One side of a robot's box-shaped upper arm, made 120 times a year for indoor use, shares a 113 N m peak at the shoulder. With x, y from the shoulder axis, both joints, at x = 0 and 298, bring carriers with 44 mm pilots, on four M4 (72 mm circle) and six M3 (61); ribs stand at x = 67 and 240 (M5 at y = ±29, 4 mm dowel at 38), webs take M3 at x = 83, 103, 153.5, 204, 224, y = ±43, and a cover M3 at x = 78, 170, 231, y = ±38.5. Inside, motors at x = 105 and 172 hang on M4 screws at ±11.5, ±36 from their centres and slide 3 mm along x, a 37 mm shoulder pulley and its belt to the first motor reach 5.5 mm past the plate's inner face, and rubber stops meet the long edges at y = ±50. The motors run on 200 V, and the plate is earthed through the ribs.

Both bores must keep their distance and lie parallel, so the plate is milled from 6061-T6, with both made in one set-up. It is 10 mm thick and 100 mm wide, and narrows to a 46 mm radius at the elbow.

The pulley needs room without thinning the whole plate. A recess 42 mm wide and 7 mm deep runs from the shoulder to the first motor, and clears the pulley by 1.5 mm.

Two windows, 60 mm wide, bare the motors' pulleys and save about 0.23 kg. At x = 103, where the first window and the web's holes coincide, the section modulus is about 9,800 mm³. Even with the whole 113 N m on this plate, that is 12 MPa.

The motors' slots are in this plate, where a key reaches them from outside. Their screw heads are sunk 2 mm, the ribs' 5.2 and the webs' 4. The plate is anodised, but anodising insulates: the faces that bear on the ribs, the webs, the carriers and the motors' mountings are masked and stay bare, so that the plate is earthed.

The model, in build123d:

```python
"""Near arm plate. x and y start on the shoulder axis; z = 0 is the arm's middle, 41 mm from the plate's inner face, and z points outward."""

import math
from build123d import *

UPPER_ARM = 298  # J2 to J3
CLEARANCE = {2: 2.4, 2.5: 2.9, 3: 3.4, 4: 4.5, 5: 5.5, 6: 6.6, 8: 9, 10: 11}  # ISO 273, medium
COUNTERBORE = {2: 4.3, 2.5: 4.8, 3: 6.5, 4: 8, 5: 9.5, 6: 11, 10: 18}
DOWEL = 4
LEAD = 0.5  # lead-in chamfer
BELTS = {"J1": (44, 44, 51, 9), "J2": (36, 36, 105, 9), "J3": (36, 36, 126, 6), "J4": (32, 24, 29.75, 6), "J5": (24, 24, 144, 6)}
MOTOR_SLOTS = (11.5, 36)
SLIDE = 3
CHEEK_EDGE = 1.5
CAP_PILOT = 44
ARM_Z, ARM_R, ARM_TIP_R, ARM_TAPER = (41, 51), 50, 46, 285
COVER_SCREWS = [(x, y) for x in (78, 170, 231) for y in (-38.5, 38.5)]
RIB_X = (67, 240)
RIB_SCREW = 29
RIB_DOWEL = 38
PLATE_SINK = 2  # for the heads of the motor plates' screws
WEB_SCREWS, WEB_Y, WEB_SINK = (-70.5, -50.5, 0, 50.5, 70.5), (43, 47.4), 4  # from its middle; the screws and its outer face, from the arm's middle
BELT_WAY, BELT_WAY_FLOOR = 42, 48
ARM_WINDOWS, ARM_WINDOW_W = [(76, 134), (143, 232)], {1: 60, -1: 68}  # near and far
RING_SCREWS = (72, 4, 45)
ELBOW_CAP_SCREWS = (61, 6)
FLIP = Rot(180, 0, 0)
FLOOR = Location()
UP, DOWN = (Align.CENTER, Align.CENTER, Align.MIN), (Align.CENTER, Align.CENTER, Align.MAX)


def polar(r, angle):
    return r * math.cos(math.radians(angle)), r * math.sin(math.radians(angle))


def circle(d, count, start=0, at=(0, 0)):
    """Points evenly spaced on a bolt circle."""
    return moved([polar(d / 2, start + 360 * k / count) for k in range(count)], at)


def corners(x, y, at=(0, 0)):
    return moved([(sx * x, sy * y) for sx in (-1, 1) for sy in (-1, 1)], at)


def moved(points, by):
    return [(x + by[0], y + by[1]) for x, y in points]


def far(span):
    """A span across a link, mirrored to the far side."""
    return -span[1], -span[0]


def middle(span):
    return (span[0] + span[1]) / 2


def size(span):
    return span[1] - span[0]


def tangent_outline(*circles):
    """The face inside a line drawn anticlockwise round circles (x, y, r); r is 0 at a corner and negative in a hollow."""
    runs = []
    for (x0, y0, r0), (x1, y1, r1) in zip(circles, circles[1:] + circles[:1]):
        way = math.degrees(math.atan2(y1 - y0, x1 - x0) + math.asin((r0 - r1) / math.hypot(x1 - x0, y1 - y0)))
        runs.append((Vector(x0, y0) + polar(r0, way - 90), Vector(x1, y1) + polar(r1, way - 90)))
    edges = []
    for (_, _, r), (a, b), (c, d) in zip(circles, runs[-1:] + runs, runs):
        edges += [Edge.make_tangent_arc(b, b - a, c)] if r else []
        edges.append(Edge.make_line(c, d))
    return Face(Wire(edges))


def rod(points, d, span, frame=FLOOR, mode=Mode.ADD):
    with Locations(*[frame * Pos(x, y, min(span)) for x, y in points]):
        Cylinder(d / 2, abs(size(span)), align=UP, mode=mode)


def block(x, y, z, r=0, frame=FLOOR, mode=Mode.ADD):
    """A box between three spans, its upright edges rounded by r."""
    with BuildSketch(Plane(frame * Pos(middle(x), middle(y), min(z)))) as plan:
        RectangleRounded(abs(size(x)), abs(size(y)), r) if r else Rectangle(abs(size(x)), abs(size(y)))
    extrude(plan.sketch, abs(size(z)), mode=mode)


def pocket(x, y, z, r=0, frame=FLOOR):
    block(x, y, z, r, frame, Mode.SUBTRACT)


def about(width):
    return -width / 2, width / 2


def drill(points, d, span, frame=FLOOR):
    rod(points, d, span, frame, Mode.SUBTRACT)


def flare(points, d, depth, span, frame=FLOOR):
    """A 45 degree mouth on holes that start at span[0]."""
    with Locations(*[frame * Pos(x, y, span[0]) * (FLIP if size(span) > 0 else FLOOR) for x, y in points]):
        Cone(d / 2, d / 2 + depth, depth, align=DOWN, mode=Mode.SUBTRACT)


def seat(points, d, span, frame=FLOOR, lead=LEAD):
    """A bore with a lead-in at span[0]."""
    drill(points, d, span, frame)
    flare(points, d, lead, span, frame)


def counterbore(points, m, span, sink, frame=FLOOR):
    drill(points, CLEARANCE[m], span, frame)
    drill(points, COUNTERBORE[m], (span[0], span[0] + math.copysign(sink, size(span))), frame)


def slots(points, width, travel, span, angle=0):
    with BuildSketch(Plane.XY.offset(min(span))) as plan:
        with Locations(*points):
            SlotCenterToCenter(travel, width, rotation=angle)
    extrude(plan.sketch, abs(size(span)), mode=Mode.SUBTRACT)


def rim(builder, side=1):
    """The outer edges of the top face, or of the bottom one."""
    return builder.faces().sort_by(Axis.Z)[-1 if side > 0 else 0].outer_wire().edges()


TIP = (UPPER_ARM, 0)
ARM_MOTOR = {20: (BELTS["J2"][2], 0), 17: (UPPER_ARM - BELTS["J3"][2], 0)}
RIB_BOLTS = [(x, y) for x in RIB_X for y in (-RIB_SCREW, RIB_SCREW)]
RIB_PINS = [(x, RIB_DOWEL) for x in RIB_X]
WEB_BOLTS = [(middle(RIB_X) + x, side * WEB_Y[0]) for x in WEB_SCREWS for side in (-1, 1)]
ARM_MOTOR_BOLTS = [point for at in ARM_MOTOR.values() for point in corners(*MOTOR_SLOTS, at)]
RIB_SINK = 5.2


def arm_plate(side):
    """What both plates share; side is 1 for the near one."""
    span = ARM_Z if side > 0 else far(ARM_Z)
    with BuildPart() as plate:
        with BuildSketch(Plane.XY.offset(span[0])):
            add(tangent_outline((0, 0, ARM_R), (ARM_TAPER, 0, ARM_R), (*TIP, ARM_TIP_R), (ARM_TAPER, 0, ARM_R)))
        extrude(amount=size(span))
        chamfer(rim(plate, side), CHEEK_EDGE)
        for window in ARM_WINDOWS:
            pocket(window, about(ARM_WINDOW_W[side]), span, 12)
        counterbore(RIB_BOLTS, 5, span[::-side], RIB_SINK)
        drill(RIB_PINS, DOWEL, span)
        drill(WEB_BOLTS, CLEARANCE[3], span)
        drill(WEB_BOLTS, 6, (side * ARM_Z[1], side * (ARM_Z[1] - WEB_SINK)))
        drill(COVER_SCREWS, 3, span)
    return plate.part


through = ARM_Z[::-1]
with BuildPart() as plate:
    add(arm_plate(1))
    seat([(0, 0), TIP], CAP_PILOT, through)
    pocket((0, ARM_MOTOR[20][0]), about(BELT_WAY), (ARM_Z[0], BELT_WAY_FLOOR))
    drill(circle(*RING_SCREWS), 4, through)
    slots(ARM_MOTOR_BOLTS, CLEARANCE[4], SLIDE, through)
    slots(ARM_MOTOR_BOLTS, COUNTERBORE[4], SLIDE, (ARM_Z[1] - PLATE_SINK, ARM_Z[1]))
    drill(circle(*ELBOW_CAP_SCREWS, at=TIP), 3, through)

result = plate.part
```
